Behind a milling machine, a row of posts at 1.5 m pitch carries a cable-chain tray on one side and a small guide tube on the other. One arm supports both. Use the post's centre and the underside of tray and tube as datum.

- Post: 60 mm square steel tube, passing beside the arm.
- Guide tube: 30 mm square, centred 105 mm in front of the post.
- Tray: 340 mm wide, from 80 to 420 mm behind the post. It must come off, with its fixing near the rear edge, 400 mm behind the post.

Tray, chain and cables weigh about 50 kg per arm; allow 1,000 N in case someone leans on them. Sheet panels on the fence are notched round the arm, so keep it slim. Twenty-eight a year.

The load hangs mostly behind the post, so the arm is a flat cantilever on edge. It is laser-cut from 12 mm S235 and welded to the post's side. A flat plate needs only a narrow notch in the panels.

The top edge is straight, 545 mm long, and carries tube and tray at one height. The depth follows the bending: 70 mm at the post, tapering to 30 mm at both ends.

With 1,000 N at the tray's outer edge, 390 mm behind the post's rear face, the stress is 390,000/(12 × 70²/6) = 40 MPa. Strength isn't the limit; 12 mm also gives room for a thread in the edge.

That thread is an M6 in the top, 12 mm deep and 400 mm behind the post. The tray is screwed down there from above, where a key reaches it. The guide tube is welded on at the front. The arm is painted after welding.

The part in CadQuery (millimetres):

```python
"""Rear arm, drawn flat: x runs to the rear from the machine's middle, y up from the floor.

The post's centre is at x = 2750, the underside of tray and tube at y = 950.
"""

import cadquery as cq

PITCH = {3: 0.5, 4: 0.7, 5: 0.8, 6: 1, 8: 1.25, 10: 1.5, 12: 1.75, 14: 2, 16: 2, 20: 2.5}
POINT = 0.3  # a 118 degree drill's point, in diameters

ARM_T = 12
PLEAT_DEEP = 40
WAY_COVER = {"rear": [(1690, 420), (2480, 1020), (2690, 1020)], "front": [(1690, 420), (2380, 935), (2590, 935)]}  # outside of the bellows that slide on the guide tubes: distance from the machine's middle, height over the floor
GUIDE = 30
GUIDE_Z = {which: line[-1][1] - PLEAT_DEEP - GUIDE for which, line in WAY_COVER.items()}
TRAY_Y = 3000
TRAY_Z = GUIDE_Z["rear"]
REAR_ARM = [(2625, TRAY_Z), (2625, TRAY_Z - 30), (2720, TRAY_Z - 70), (2850, TRAY_Z - 70), (3170, TRAY_Z - 30), (3170, TRAY_Z)]
TRAY_SCREW_Y = TRAY_Y + 150


def tapped_hole(at, d, depth):
    """Blind tapped hole that runs down (-y) from at, with the pilot drill's pointed end."""
    pitch = PITCH[d]
    pilot = round(d - pitch + 0.01, 1)
    deep = depth + 2 * pitch
    return (
        cq.Workplane("XY", origin=at)
        .polyline([
            (0, 0),
            (d / 2, 0),
            (d / 2, -depth),
            (pilot / 2, -depth),
            (pilot / 2, -deep),
            (0, -deep - POINT * pilot),
        ])
        .close()
        .revolve(360, (0, 0, 0), (0, 1, 0))
    )


arm = cq.Workplane("XY").polyline(REAR_ARM).close().extrude(ARM_T / 2, both=True)
arm = arm.cut(tapped_hole((TRAY_SCREW_Y, TRAY_Z, 0), 6, 12))

result = arm
```
